Leg pads on a back-training machine are pushed in and out on a square stem. Design the piece that receives the stem; each machine has two, 120 a year in all.

Datum: the open front end, on the stem's axis, which is level.
- Stem: 28 mm square, with a nose that reaches 240 mm deep when pushed home.
- The rear joins a steel plate that leans back 12°, 270 mm from the front.
- A sprung bolt in the stem locks it. Its 8 mm nose stands 3.5 mm proud of the stem, and its last 0.5 mm is chamfered.
- The bolt is 165 mm deep with the stem home; the stem must lock every 15 mm over 120 mm.
- One stem is fitted with its bolt upward, the other with it downward.
- Load: 2.2 kN pulling the stem out, acting 55 mm above or below the axis.
- Indoors, wiped clean.

A 35 x 3 mm square tube has a 29 mm inside, so the 28 mm stem slides with 0.5 mm on each side. Seamless precision tube has no weld bead inside to catch it.

The bolt's nose crosses that gap and fills the 3 mm wall, of which 2.5 mm bears. At 2.2 kN the pressure is 2,200 / (8 × 2.5) = 110 MPa, so I take S355. Nine 8.5 mm holes, 15 mm apart, run from 45 to 165 mm deep and leave 6.5 mm of steel between them.

The holes go through both the upper and the lower wall. One piece then serves a stem with its bolt up and a stem with its bolt down. They do weaken the walls that bend most: the offset load makes 121 N m, or about 50 MPa in the drilled section with the pull itself, which is acceptable.

The front is sawn square. The rear is sawn at 12°, so it meets the leaning plate without a gap for the weld.

CAD program (FreeCAD, mm):

```python
"""Socket. z = 0 is its open front end; z runs rearward, and y down."""

import math
import FreeCAD as App
import Part
from FreeCAD import Vector


def tan(angle):
    return math.tan(math.radians(angle))


LEAN = 12
SOCKET = 35
SOCKET_WALL = 3
SOCKET_LONG = 270
UNIT_TRAVEL = 120
UNIT_STEP = 15
LOCK_Y = 165
LOCK_HOLE = 8.5
Y = Vector(0, 1, 0)


def drill(shape, point, way, d, depth):
    """A hole from point, along way."""
    return shape.cut(Part.makeCylinder(d / 2, depth, point, way))


def tube_corner(wall):
    return min(1.5 * wall, 6)


def rounded_bar(wide, high, long, radius):
    bar = Part.makeBox(wide, high, long, Vector(-wide / 2, -high / 2, 0))
    corners = [e for e in bar.Edges if e.BoundBox.ZLength > long / 2]
    return bar.makeFillet(radius, corners)


def box_tube(wide, high, wall, long):
    outer = rounded_bar(wide, high, long, tube_corner(wall))
    inner = rounded_bar(wide - 2 * wall, high - 2 * wall, long, tube_corner(wall) - wall)
    return outer.cut(inner)


def mitre(shape, z, up):
    """A saw cut through the axis at z, which moves by the angle up along y."""
    rise = SOCKET * tan(up)
    top = z + 2 * SOCKET
    waste = Part.Face(Part.makePolygon([
        Vector(-SOCKET, -SOCKET, z - rise),
        Vector(-SOCKET, SOCKET, z + rise),
        Vector(-SOCKET, SOCKET, top),
        Vector(-SOCKET, -SOCKET, top),
        Vector(-SOCKET, -SOCKET, z - rise),
    ])).extrude(Vector(2 * SOCKET, 0, 0))
    return shape.cut(waste)


socket = box_tube(SOCKET, SOCKET, SOCKET_WALL, SOCKET_LONG + SOCKET)
socket = mitre(socket, SOCKET_LONG, up=-LEAN)
for out in range(0, UNIT_TRAVEL + 1, UNIT_STEP):
    socket = drill(socket, Vector(0, SOCKET / 2, LOCK_Y - out), -Y, LOCK_HOLE, SOCKET)

result = socket
Part.show(result)
```
